- Passes a small geared motor's torque to the gear that turns a camera.
- Shaft: 5 mm across, with two flats 3 mm apart over its last 6 mm. The flats end in a shoulder, which is the datum.
- Mating gear: acetal, 50 teeth, module 0.6, pressure angle 20 degrees, axis 22.5 mm away. Its teeth run from 1.0 mm below the shoulder to 5.2 above. Total backlash wanted is 0.12 mm.
- A fixed ceiling lies 6.4 mm above the shoulder.
- At most 0.029 N m and 40 degrees a second, both ways, with many short moves.
- Dry garage, -10 to 40 °C. No service in its life.
- 50,000 a year.

At 22.5 mm centres with 50 teeth opposite, module 0.6 leaves 25 teeth: a 15 mm pitch circle and a 2:1 reduction. The tooth force is only 0.029/0.0075 = 3.9 N, so a moulded plastic gear is ample. I choose PA6 because it runs better on acetal than acetal on itself.

- Width is 5.8 mm. That covers all the mating teeth above the shoulder and leaves 0.6 mm under the ceiling, which keeps the pinion on its shaft with no clip.
- The bore follows the shaft's flats with 0.06 mm of play. A press fit would leave the thin hub under lasting tension, and it could split.
- A ring-shaped pocket leaves a 1.6 mm web, a hub wall of about 1.3 at its thinnest and a rim of about 1.45 under the teeth. An even rim keeps the teeth round as it cools.
- A 0.3 mm chamfer leads the bore onto the shaft.

The model, in CadQuery:

```python
"""Pan pinion. Sits on the motor shaft's flats and against their shoulder; the fixed ceiling above keeps it on the shaft."""

import math
import cadquery as cq

WALL = 1.6
CLOSE = 0.06
SHAFT_D = 5
FLATS = 3
MODULE = 0.6
PINION_TEETH = 25
BACKLASH = 0.12
PINION_W = 5.8


def polar(radius, angle):
    return (radius * math.cos(math.radians(angle)), radius * math.sin(math.radians(angle)))


def gear_outline(teeth):
    """Involute teeth of 20 degrees; the first points along x."""
    pitch_r = MODULE * teeth / 2
    base_r, tip_r, root_r = pitch_r * math.cos(math.radians(20)), pitch_r + MODULE, pitch_r - 1.25 * MODULE
    involute = lambda r: math.degrees(math.tan(a := math.acos(min(base_r / r, 1))) - a)
    half = lambda r: 90 / teeth - math.degrees(BACKLASH / 4 / pitch_r) + involute(pitch_r) - involute(r)
    radii = [root_r + (tip_r - root_r) * k / 4 for k in range(5)]
    profile = cq.Workplane("XY").moveTo(*polar(root_r, -half(root_r)))
    for k in range(teeth):
        middle = 360 * k / teeth
        rising, falling = ([polar(r, middle + side * half(r)) for r in radii] for side in (-1, 1))
        profile = (
            profile.spline(rising[1:], includeCurrent=True)
            .lineTo(*falling[-1])
            .spline(falling[-2::-1], includeCurrent=True)
            .lineTo(*polar(root_r, middle + 360 / teeth - half(root_r)))
        )
    return profile.close()


groove = (
    cq.Workplane("XZ")
    .polyline([(3.9, WALL), (5.2, WALL), (5.3, PINION_W), (3.8, PINION_W)])
    .close()
    .revolve(360, (0, 0, 0), (0, 1, 0))
    .faces("<Z")
    .edges()
    .fillet(0.4)
)

bore_r = (SHAFT_D + CLOSE) / 2
flat_y = (FLATS + CLOSE) / 2
flat_x = math.sqrt(bore_r**2 - flat_y**2)
bore = (
    cq.Workplane("XY")
    .moveTo(-flat_x, -flat_y)
    .lineTo(flat_x, -flat_y)
    .threePointArc((bore_r, 0), (flat_x, flat_y))
    .lineTo(-flat_x, flat_y)
    .threePointArc((-bore_r, 0), (-flat_x, -flat_y))
    .close()
    .extrude(PINION_W)
)

pinion = gear_outline(PINION_TEETH).extrude(PINION_W).cut(groove).cut(bore)
pinion = (
    pinion.faces("<Z")
    .edges(cq.selectors.BoxSelector((-bore_r, -bore_r, -1), (bore_r, bore_r, 1)))
    .chamfer(0.3)
)

result = pinion
```
